In a two-stage planetary gearhead, this gear takes 2.8 N m at up to 120 rpm from the first stage's carrier, a plate that fills stations 0 to 5 mm along the axis, and drives three planets. These have 24 teeth of module 0.6 and 20° pressure angle, run 14.4 mm from the axis and lie between 5.7 and 17.7 mm. From behind, the motor's 6.35 mm shaft turns freely inside the gear up to 9.2 mm; from the front, a 5 mm shaft tip reaches back to 11.4 mm and must centre it through a bronze bush, 9 mm outside and 5 mm long. A shim stands at 17.4 mm. Everything runs in grease, and 300 gears are needed a year.

The planets' place fixes the teeth: a centre distance of 14.4 mm at module 0.6 needs 48 teeth together, so the sun has 24.

I let the same teeth run the whole length. Their first 5 mm serve as the spline in the carrier, so one hobbing pass makes both, and no key is needed. Retaining compound in the spline holds the gear endways, flush with the carrier's rear face, so it needs no shoulder either. The length of 17.3 mm leaves 0.1 mm of play before the shim.

One 9 mm bore goes right through. It clears the motor's shaft by 1.3 mm all round and holds the bush at the front. The wall under the teeth is still (12.9 - 9) / 2 = 1.95 mm.

Each mesh carries 2.8 / (3 × 0.0072) = 130 N and rolls without end, so the gear is 16MnCr5, case hardened and ground. The tooth ends are chamfered 0.7 mm along, which helps the gear find its mesh.

CAD program (CadQuery, mm):

```python
"""Second sun."""

import math
import cadquery as cq

EDGE = 0.3
FLANGE_T = 9
CASE_L = 37
MODULE = 0.6
PRESSURE_ANGLE = 20
THINNING = 0.012
SUN2_TEETH = 24
PLANET1_W = 7
PLANET2_W = 12
BUSH_D = 9
TOOTH_LEAD = (1.2, 0.7)  # chamfer on the ends of the teeth: down their depth, and along them
ADAPTER_ROOM = 4
WASHER_T = 0.5
END_PLAY = 0.1
CARRIER1_T = 5
SUN_SHIM = (6, 12, 1)
MOTOR_AT = -FLANGE_T - CASE_L
GEAR_RING_AT = MOTOR_AT + ADAPTER_ROOM
PLANET1_AT = GEAR_RING_AT + WASHER_T + END_PLAY
CARRIER1_AT = PLANET1_AT + PLANET1_W + 2 * END_PLAY
MID_WASHER_AT = CARRIER1_AT + CARRIER1_T + END_PLAY
PLANET2_AT = MID_WASHER_AT + WASHER_T + END_PLAY
CARRIER2_AT = PLANET2_AT + PLANET2_W + 2 * END_PLAY
SHIM_SEAT = SUN_SHIM[2] / 2
SUN2_L = CARRIER2_AT - SHIM_SEAT - END_PLAY - CARRIER1_AT


def polar(radius, degrees):
    return radius * math.cos(math.radians(degrees)), radius * math.sin(math.radians(degrees))


def revolved(points):
    """A half section through (radius, z), revolved about Z."""
    return cq.Workplane("XZ").polyline(points).close().revolve(360, (0, 0, 0), (0, 1, 0))


def tooth_half_angle(teeth, radius, thinning):
    """Half the angle that an involute tooth takes up at a radius."""
    pitch_r = MODULE * teeth / 2
    pressure = math.radians(PRESSURE_ANGLE)
    roll = math.acos(min(1, pitch_r * math.cos(pressure) / radius))
    return math.degrees((math.pi * MODULE / 2 - thinning) / (2 * pitch_r) + math.tan(pressure) - pressure - math.tan(roll) + roll)


def gear_outline(teeth, thinning=THINNING, root_fillet=MODULE / 3):
    """Involute teeth; the first stands on +X."""
    pitch_r = MODULE * teeth / 2
    root, tip = pitch_r - 1.25 * MODULE, pitch_r + MODULE
    start = max(root, pitch_r * math.cos(math.radians(PRESSURE_ANGLE)))
    middle = (start + tip) / 2
    start_a, middle_a, tip_a = (tooth_half_angle(teeth, r, thinning) for r in (start, middle, tip))

    # the root fillets run from the root circle to the radial foot of the flank
    foot_a = start_a + math.degrees(math.asin(root_fillet / (root + root_fillet)))
    foot = math.sqrt((root + root_fillet) ** 2 - root_fillet**2)

    pitch_a = 360 / teeth
    outline = cq.Workplane("XY").moveTo(*polar(root, -foot_a))
    for i in range(teeth):
        a = i * pitch_a
        outline = (
            outline.radiusArc(polar(foot, a - start_a), root_fillet)
            .lineTo(*polar(start, a - start_a))
            .threePointArc(polar(middle, a - middle_a), polar(tip, a - tip_a))
            .threePointArc(polar(tip, a), polar(tip, a + tip_a))
            .threePointArc(polar(middle, a + middle_a), polar(start, a + start_a))
            .lineTo(*polar(foot, a + start_a))
            .radiusArc(polar(root, a + foot_a), root_fillet)
            .threePointArc(polar(root, a + pitch_a / 2), polar(root, a + pitch_a - foot_a))
        )
    return outline.close()


teeth = SUN2_TEETH
width = SUN2_L
bore = BUSH_D

tip, (down, along) = MODULE * (teeth / 2 + 1), TOOTH_LEAD
gear = gear_outline(teeth).extrude(width)
for face, inward in ((0, along), (width, -along)):
    gear = gear.cut(revolved([(tip - down, face), (tip + down, face), (tip + down, face + 2 * inward)]))
gear = gear.cut(
    revolved([(0, 0), (bore / 2 + EDGE, 0), (bore / 2, EDGE), (bore / 2, width - EDGE), (bore / 2 + EDGE, width), (0, width)])
)

result = gear
```
